Design the iron sheet for one tooth of a nine-tooth servo motor stator. Each tooth is stacked and wound by itself, then nine are closed into a ring, so a sheet owns 40° of it.

From the motor's axis: the ring's bore is 34 mm and its outside 56.1 mm, held by a shrunk-on frame. One 2 mm dowel comes through the frame, 8° off the radius, to 27.4 mm from the axis and must stop the ring turning; any tooth may be the one it meets. The winder also grips each tooth by its back.

The coil with its 0.2 mm film needs a clear window from radius 17.9 to 24.4 mm, building out on each side in steps, from 3.7 mm at the tips to 4.7 mm at the yoke.

The gap field peaks at 0.8 T and alternates at 150 Hz, 300 Hz at top speed. Peak torque is 3.8 N m over the ring. A motor takes 972 sheets, which is 97.2 million a year.

Iron loss at 300 Hz calls for thin silicon steel, and this count calls for a progressive die: M270-35A, 0.35 mm thick.

The field averages 0.66 T over the tooth's 11.9 mm share of the bore. Through a tooth 5.6 mm wide that becomes 1.4 T, below saturation with some room for the coil's own field. The yoke is 3.25 mm deep at the joints and carries about the same density.

The tips spread to 10 mm and leave about 1.7 mm between neighbours. No winding needle has to pass there, because the tooth is wound in the open.

A 0.6 mm radius tongue on one side enters a groove on the other and lines up the ring. A groove in the back, 2.4 wide and 1.2 deep, serves both winder and dowel. Two half-sheared pegs, 1.2 mm across and 0.2 high, press into the next sheet, so the stack leaves the die as one piece.

The model, in FreeCAD:

```python
"""Stator lamination."""

import math
import FreeCAD as App
import Part
from FreeCAD import Vector

SIDE = 60
HALF = SIDE / 2
REAR_SPIGOT = 56
TEETH = 9
TOOTH_PITCH = 360 / TEETH
SHRINK = 0.1  # the frame goes on at 200 C, and still grips at 100 C, when it has grown 0.05 more than the iron
STATOR_D = REAR_SPIGOT + SHRINK
STATOR_BORE = 34
SHEET = 0.35
TOOTH_W = 5.6
TIP_ROOT = 17.9
TIP_EDGE = (17.1, 5)
YOKE_X = 24.4
YOKE_FLAT = 7.4
YOKE_JOINT_R = 24.8
TONGUE_AT = 26.8
TONGUE_R = 0.6
SLOT_CORNER = 0.4
BACK_GROOVE = (2.4, 1.2)  # width, depth: for the winder's chuck and the stator's dowel
DIMPLE = (1.2, 0.2)  # the interlock, half-sheared: across, high
DIMPLE_GRIP = 0.01
TOOTH_DIMPLES = [(20, 0), (24.5, 0)]
GLUE_LINE = 0.02
UP = Vector(0, 0, 1)


def polar(radius, angle):
    return radius * math.cos(math.radians(angle)), radius * math.sin(math.radians(angle))


def upright_edges(sheet):
    return [e for e in sheet.Edges if abs(e.CenterOfMass.z - SHEET / 2) < 1e-6]


YOKE_JOINT = polar(YOKE_JOINT_R, TOOTH_PITCH / 2)


def mirrored(half):
    points = [Vector(x, -y, 0) for x, y in half] + [Vector(x, y, 0) for x, y in half[::-1]]
    return Part.Face(Part.makePolygon(points + points[:1]))


def make_tooth():
    """One tooth along +x with its share of the yoke."""
    flank, start = TOOTH_W / 2, STATOR_BORE / 2 - 2
    tip = [(start, TIP_EDGE[1]), TIP_EDGE, (TIP_ROOT, flank)]
    blank = mirrored([*tip, (YOKE_X, flank), (YOKE_X, YOKE_FLAT), YOKE_JOINT, polar(HALF + 1, TOOTH_PITCH / 2)]).extrude(UP * SHEET)
    corners = [e for e in upright_edges(blank) if abs(abs(e.CenterOfMass.y) - flank) < 1e-6]
    blank = blank.makeFillet(SLOT_CORNER, corners)
    ring = Part.makeCylinder(STATOR_D / 2, SHEET).cut(Part.makeCylinder(STATOR_BORE / 2, SHEET))
    # the ring's seams go opposite the tooth
    return blank.common(ring.rotated(Vector(0, 0, 0), UP, 180))


def make_lamination():
    """A tooth with a tongue on one side, a groove on the other and a groove in its back."""
    tongue_at = Vector(*polar(TONGUE_AT, TOOTH_PITCH / 2), 0)
    groove_at = Vector(*polar(TONGUE_AT, -TOOTH_PITCH / 2), 0)
    tongue = Part.makeCylinder(TONGUE_R, SHEET, tongue_at)
    groove = Part.makeCylinder(TONGUE_R + GLUE_LINE, SHEET, groove_at).rotated(groove_at, UP, 180)
    width, depth = BACK_GROOVE
    back = Part.makeBox(2 * depth, width, SHEET, Vector(STATOR_D / 2 - depth, -width / 2, 0))
    back = back.makeFillet(0.2, upright_edges(back))
    return make_tooth().fuse(tongue).removeSplitter().cut(groove).cut(back)


across, high = DIMPLE
sheet = make_lamination()
for x, y in TOOTH_DIMPLES:
    sheet = sheet.cut(Part.makeCylinder(across / 2, high, Vector(x, y, 0)))
    sheet = sheet.fuse(Part.makeCylinder((across + DIMPLE_GRIP) / 2, high, Vector(x, y, SHEET)))

result = sheet.removeSplitter()
Part.show(result)
```
